- Drives the axle of a small toy car from its motor, running dry.
- Mating pinion: nylon, 9 teeth, module 0.5, 20°, shift +0.3, tip diameter 5.7 mm. Centres are 14.8 mm in use and 14.9 mm at most.
- Datum along the axle: outer face of the plywood wall in which the axle turns. The pinion reaches to 9.3 mm. A slot in the deck, 3.6 mm wide and centred at 5.6 mm, must let the teeth through.
- The gear also limits the axle's travel toward the wall: 0.4 mm of play.
- Axle: plain steel, 1.974 to 2.000 mm before 5 µm of plating. A child presses the gear on by hand, resting its outer side on a spacer that sets that side 14.35 mm from the axle's end; the end is 21.25 mm from the wall.
- The floor is 15 mm below the axle; 1.5 mm must stay clear.
- Stall torque 4.4 N mm. 30,000 a year.

Centres of 14.75 mm without play, at module 0.5, ask for 59 teeth in all, so this gear has 50. Its shift of −0.3 balances the pinion's. The tip diameter of 25.7 mm leaves 2.15 mm above the floor.

Acetal runs dry against nylon and keeps its size. Injection moulding suits fine teeth at 30,000 a year.

The toothed disc is 2 mm thick, so in its 3.6 mm slot it keeps 0.4 mm at the end of the float. On the wall side a 4 mm hub runs on to 0.4 mm from the wall and does a spacer's work. It has 1° of draft and a 0.5 mm fillet at the disc. On the outer side the hub stands only 0.3 mm proud, so the gear rests on its hub and not on its teeth. That face lies 6.9 mm from the wall, as the spacer sets it.

The bore is a 2.05 mm guide with a 1 mm land of 1.94 ± 0.032 mm. It is short for hand pressing, and it lies in the long hub, clear of the disc.

CAD program (FreeCAD, mm):

```python
"""Axle gear. z = 0 is the middle of the teeth; the long hub points to -z, toward the rail: the plywood wall, whose outer face lies at z = -5.6."""

import FreeCAD as App
import Part
from FreeCAD import Vector
from math import acos, cos, pi, radians, sin, tan

PLY = 2.5
RAIL_PITCH = 39
LEAD_IN = 0.3  # chamfer at the bore's mouth
AXLE_L = 84
GUIDE_BORE, PRESS_BORE, BORE_RAMP = 2.05, 1.94, 0.2  # wheels and gears slide on, and grip by a short tight land
GEAR_GRIP = 1
SIDE_PLAY = 0.4  # at each rail, with the wheels pushed home
DRAFT = 1
HUB_BORE_L = 6.5
HUB_Z = 0.5
MODULE, PRESSURE_ANGLE = 0.5, 20
GEAR_TEETH = 50
SHIFT = 0.3  # plus on the pinion, minus on the gear
THINNING = 0.07  # off each tooth, for backlash
ROOT_ROUND = 0.15  # height of the arc between two teeth
GEAR_D, GEAR_W = 25.7, 2
GEAR_HUB_D, GEAR_HUB_H = 4, 0.3  # on its outer face; on the inner one the hub is longer, and serves as that side's sleeve
GEAR_GRIP_AT = 1.5  # from the long hub's end
WHEEL_Y = AXLE_L / 2 - HUB_BORE_L - HUB_Z
SLEEVE_Y = RAIL_PITCH / 2 + PLY / 2 + SIDE_PLAY
SLEEVE_L = WHEEL_Y + HUB_Z - SLEEVE_Y
GEAR_Y = SLEEVE_L + GEAR_HUB_H + GEAR_W / 2 - AXLE_L / 2  # one sleeve's length from the axle's end
GEAR_HUB_END = GEAR_Y + SLEEVE_Y  # along the gear's own z


def polar(radius, angle):
    return Vector(radius * cos(angle), radius * sin(angle), 0)


def push_bore(mouth, length, land_at, land):
    """Half section of a bore from z = mouth upward: a lead-in, a guide, and the tight land."""
    guide, tight, end = GUIDE_BORE / 2, PRESS_BORE / 2, land_at + land
    points = [(0, 0), (guide + LEAD_IN, 0), (guide, LEAD_IN), (guide, land_at - BORE_RAMP), (tight, land_at), (tight, end),
              (guide, end + BORE_RAMP), (guide, length), (0, length), (0, 0)]
    return Part.Face(Part.makePolygon([Vector(r, 0, mouth + z) for r, z in points]))


def toothed(teeth, shift, diameter):
    """Involute outline, with a tooth on +x."""
    alpha, pitch = radians(PRESSURE_ANGLE), MODULE * teeth / 2
    base, root, tip, step = pitch * cos(alpha), pitch - MODULE * (1.25 - shift), diameter / 2, 2 * pi / teeth
    thick = MODULE * (pi / 2 + 2 * shift * tan(alpha)) - THINNING

    def half(r):
        a = acos(base / r)
        return thick / (2 * pitch) + tan(alpha) - alpha - (tan(a) - a)

    foot = root + ROOT_ROUND
    radii = [foot + (tip - foot) * f for f in (0, 0.15, 0.4, 0.7, 1)]

    def flank(middle, side):
        curve = Part.BSplineCurve()
        curve.interpolate([polar(r, middle + side * half(r)) for r in radii])
        return curve.toShape()

    edges = []
    for k in range(teeth):
        middle = k * step
        edges += [
            flank(middle, -1),
            Part.Arc(polar(tip, middle - half(tip)), polar(tip, middle), polar(tip, middle + half(tip))).toShape(),
            flank(middle, 1),
            Part.Arc(polar(foot, middle + half(foot)), polar(root, middle + step / 2), polar(foot, middle + step - half(foot))).toShape(),
        ]
    return Part.Face(Part.Wire(edges))


top = GEAR_W / 2 + GEAR_HUB_H
teeth, bore = toothed(GEAR_TEETH, -SHIFT, GEAR_D), push_bore(GEAR_HUB_END, top - GEAR_HUB_END, GEAR_GRIP_AT, GEAR_GRIP)
teeth.translate(Vector(0, 0, -GEAR_W / 2))
gear = teeth.extrude(Vector(0, 0, GEAR_W))
gear = gear.fuse(Part.makeCylinder(GEAR_HUB_D / 2, top))
hub_root = GEAR_HUB_D / 2 - GEAR_HUB_END * tan(radians(DRAFT))
gear = gear.fuse(Part.makeCone(GEAR_HUB_D / 2, hub_root, -GEAR_HUB_END, Vector(0, 0, GEAR_HUB_END)))
corner = [e for e in gear.Edges if e.isClosed() and abs(e.CenterOfMass.z + GEAR_W / 2) < 1e-4]
gear = gear.makeFillet(GEAR_W / 4, corner)
gear = gear.cut(bore.revolve(Vector(0, 0, 0), Vector(0, 0, 1), 360))

result = gear
Part.show(result)
```
